We need the piece that sits between a laser scanner and the flat front of the robot's mast, which is 120 mm wide. The scanner weighs 2.4 kg and its back is 115 wide.

Take the middle of the joint as datum. Four M6 screws, 65 long, come through the mast from behind at ±42 across and ±48 up. The mast uses up 44 mm of each, and the scanner's threads are 16 deep and want at least 9 engaged. Two 6 mm dowels, 22 long, stand at ±42 on the middle line. They sit 8 deep in the scanner and must pass right through the mast's 4 mm wall, which does the locating.

A collision pulls the scanner forward with about 225 N. 20 a year, in sight of the public.

The screws allow a thickness from 5 to 12 mm, and the dowels allow at most 10. At 8 mm the screws engage 13 mm of thread, and the dowels show 2 mm beyond the mast's wall.

The piece is squeezed between two flat faces, so the 225 N goes through the screws and hardly bends it. A flat plate of 6061-T6 is enough, 112 x 160 mm with 6 mm corners, which keeps it inside the mast's width. It is laser-cut.

The four screw holes are 6.6 mm. The two dowel holes are 6.3, because the mast already locates the dowels and a tight third piece would fight it. The dowels still hold the scanner up while the screws go in. All six are drilled in a jig. Black paint finishes it.

The part in OpenSCAD (millimetres):

```openscad
// Scanner bracket. The scanner's two dowels pass through it into the mast, and carry both while the screws go in; z = 0 lies on the scanner.

$fn = 96;
eps = 0.01;

SIDES = [1, -1];
CLEAR_M6 = 6.6;
DOWEL_CLEAR = 6.3;

SCANNER_BRACKET = [112, 160];
SCANNER_BRACKET_T = 8;
SCANNER_BRACKET_R = 6;

// about the middle of the joint
SCANNER_BOLTS = [for (x = 42 * SIDES, y = 48 * SIDES) [x, y]];
SCANNER_DOWELS = [for (x = 42 * SIDES) [x, 0]];


// Cuts like holes through the bracket.
module drill(points, d) {
    for (p = points)
        translate([p.x, p.y, -eps])
            cylinder(d = d, h = SCANNER_BRACKET_T + 2 * eps);
}


// A rectangle with round corners.
module slab(size, r) {
    offset(r = r)
        square([size.x - 2 * r, size.y - 2 * r], center = true);
}


difference() {
    linear_extrude(SCANNER_BRACKET_T)
        slab(SCANNER_BRACKET, SCANNER_BRACKET_R);
    drill(SCANNER_BOLTS, CLEAR_M6);
    drill(SCANNER_DOWELS, DOWEL_CLEAR);
}
```
